A robot's head is made of two thin ABS shells, face and back, 2.5 mm thick, that meet in an upright plane across the head. The back must come off for service, yet both edges should stay flush round the seam. Design the piece inside that lines them up.

In the seam plane the head's outside has these half widths, by height above the neck joint: 51 mm at 72, 62 at 98, 69 at 128, 71 at 157 and 66 at 189; it closes at the crown at 245 mm. Below about 65 mm the chin and neck begin, and the neck has its own support. A bracket 94 mm wide crosses the seam plane between 134 and 150 mm. Two small blocks for screws will be bonded to your piece near the crown. Loads are those of handling only. 200 a year.

The seam lies in one plane, so its support can be flat: a hoop routed from 6 mm ABS sheet, with no forming and no mould. It is not cut by laser, which melts and chars ABS and drives poisonous fumes out of it, hydrogen cyanide among them. ABS also bonds readily to the face.

The hoop sits astride the seam. Half its thickness, 3 mm, is bonded in the face's rim; the other 3 mm stands out as a ledge that the back slips over. Its outer edge follows the head's outline 2.8 mm under the surface. That is 0.3 mm inside the shell's wall: room for adhesive at the front and for an easy fit at the back.

It is 9.7 mm deep, so that it holds the thin rim in shape and gives the screw blocks something to grip. At the bracket's height this leaves about 57 mm from the centre line, 10 mm clear of the bracket on each side.

The hoop is open at the bottom and ends about 65 mm above the neck joint, where the neck takes over.

The model, in FreeCAD:

```python
"""Head hoop. Bonded in the face's rim; the back of the head slips over it, and is screwed to its lugs. x is across the robot and y the height above the floor; the neck joint is at y = 1355."""

import math
import FreeCAD as App
import Part
from FreeCAD import Vector

HEIGHT = 1600
GLUE = 0.15  # bond line
WALL = 2.5
BATTEN_T = 6
HOOP_Z = 1420
HOOP_W = 10
HEAD = [
    (1335, 31, 31, 31, 2, 2, 0), (1360, 31, 31, 31, 2, 2, 0), (1384, 31, 31, 31, 2, 2, 3), (1397, 33, 39, 33, 2, 2, 9),
    (1408, 39, 60, 39, 2, 2, 14), (1427, 51, 75, 53, 2, 2, 12), (1453, 62, 83, 69, 2, 2, 6), (1483, 69, 87, 81, 2.1, 2, 0),
    (1512, 71, 86, 85, 2.1, 2, 0), (1544, 66, 79, 80, 2.1, 2, 0),
]
HEAD_DOME = (1510, 71, 85, 86)  # the crown is part of an ellipsoid: z of its middle, half width, front, back
DOME_STEPS = (0.8, 0.65, 0.5, 0.35, 0.2, 0.07)


def polar(radius, count, start=0):
    return [(radius * math.cos(a), radius * math.sin(a)) for a in (math.radians(start + 360 * k / count) for k in range(count))]


def even(rows, count):
    """Rows at even steps, on smooth curves that follow the given ones and never overshoot them."""
    steps = [max(math.hypot(b[0] - a[0], b[1] - a[1]), math.hypot(b[2] - a[2], b[3] - a[3]), math.hypot(b[1] - a[1], b[4] - a[4])) for a, b in zip(rows, rows[1:])]
    rates = [[(v - u) / h for u, v in zip(a, b)] for a, b, h in zip(rows, rows[1:], steps)]
    slopes = [rates[0], *([2 * p * q / (p + q) if p * q > 0 else 0 for p, q in zip(a, b)] for a, b in zip(rates, rates[1:])), rates[-1]]
    out = []
    for i in range(count):
        s, k = i * sum(steps) / (count - 1), 0
        while k < len(steps) - 1 and s > steps[k]:
            s, k = s - steps[k], k + 1
        t, h = s / steps[k], steps[k]
        out.append([(1 + 2 * t) * (1 - t) ** 2 * a + t * (1 - t) ** 2 * h * p + t * t * (3 - 2 * t) * b + t * t * (t - 1) * h * q for a, b, p, q in zip(rows[k], rows[k + 1], slopes[k], slopes[k + 1])])
    return [out[0], *([(a + 2 * b + c) / 4 for a, b, c in zip(*three)] for three in zip(out, out[1:], out[2:])), out[-1]]


def ring(u0, v0, u1, v1, top, bottom, n_top, n_bottom, droop):
    """28 points round a section that spans (u0, v0) to (u1, v1) on the parting plane. n: 2 an ellipse, 3 full; it eases to 2 at the parting, for draft."""
    points = []
    for c, s in polar(1, 28):
        n = 2 + ((n_top + n_bottom + (n_top - n_bottom) * s) / 2 - 2) * min(1, 1.8 * abs(s))
        full = (abs(c) ** n + abs(s) ** n) ** (-1 / n)
        c, s = c * full, s * full
        points.append(Vector((u0 + u1 + (u1 - u0) * c) / 2, (v0 + v1 + (v1 - v0) * c) / 2 - droop * max(s, 0) ** 2, s * (top + bottom + (top - bottom) * s) / 2))
    return points


def sunk(rows, depth):
    """The rings of the surface that lies depth under the one through the rows."""
    rings, out = [ring(*row) for row in rows], []
    for i, (row, points) in enumerate(zip(rows, rings)):
        ahead = Vector(row[1] - row[3], row[2] - row[0], 0).normalize()
        along = [b - a for a, b in zip(rings[max(i - 1, 0)], rings[min(i + 1, len(rows) - 1)])]
        inward = [t.cross(points[k - 1] - points[k - 27]).normalize() * depth for k, t in enumerate(along)]
        shift = sum(n.dot(ahead) for n in inward) / len(inward)  # the section moves as a whole, and stays flat
        out.append([p + n + t * ((shift - n.dot(ahead)) / t.dot(ahead)) for p, n, t in zip(points, inward, along)])
    return out


def head_rings(depth):
    z, w, front, back = HEAD_DOME
    crown = [(z + (HEIGHT - z) * math.sqrt(1 - f * f), w * f, front * f, back * f, 2, 2, 0) for f in DOME_STEPS]
    return sunk(even([(-w, z, w, z, *rest) for z, w, *rest in HEAD + crown], 48), depth)


edges = []
for depth in (WALL + 2 * GLUE, WALL + HOOP_W):
    side = [(r[0].x, r[0].y) for r in head_rings(depth) if r[0].y > HOOP_Z]
    edges.append([Vector(x, y, 0) for x, y in side + [(-x, y) for x, y in side[::-1]]])

curves = []
for points in edges:
    curve = Part.BSplineCurve()
    curve.interpolate(points)
    curves.append(curve.toShape())
ends = [Part.LineSegment(edges[0][end], edges[1][end]).toShape() for end in (0, -1)]
profile = Part.Face(Part.Wire([curves[0], ends[1], curves[1], ends[0]]))
hoop = profile.extrude(Vector(0, 0, BATTEN_T / 2)).fuse(profile.extrude(Vector(0, 0, -BATTEN_T / 2))).removeSplitter()

result = hoop
Part.show(result)
```
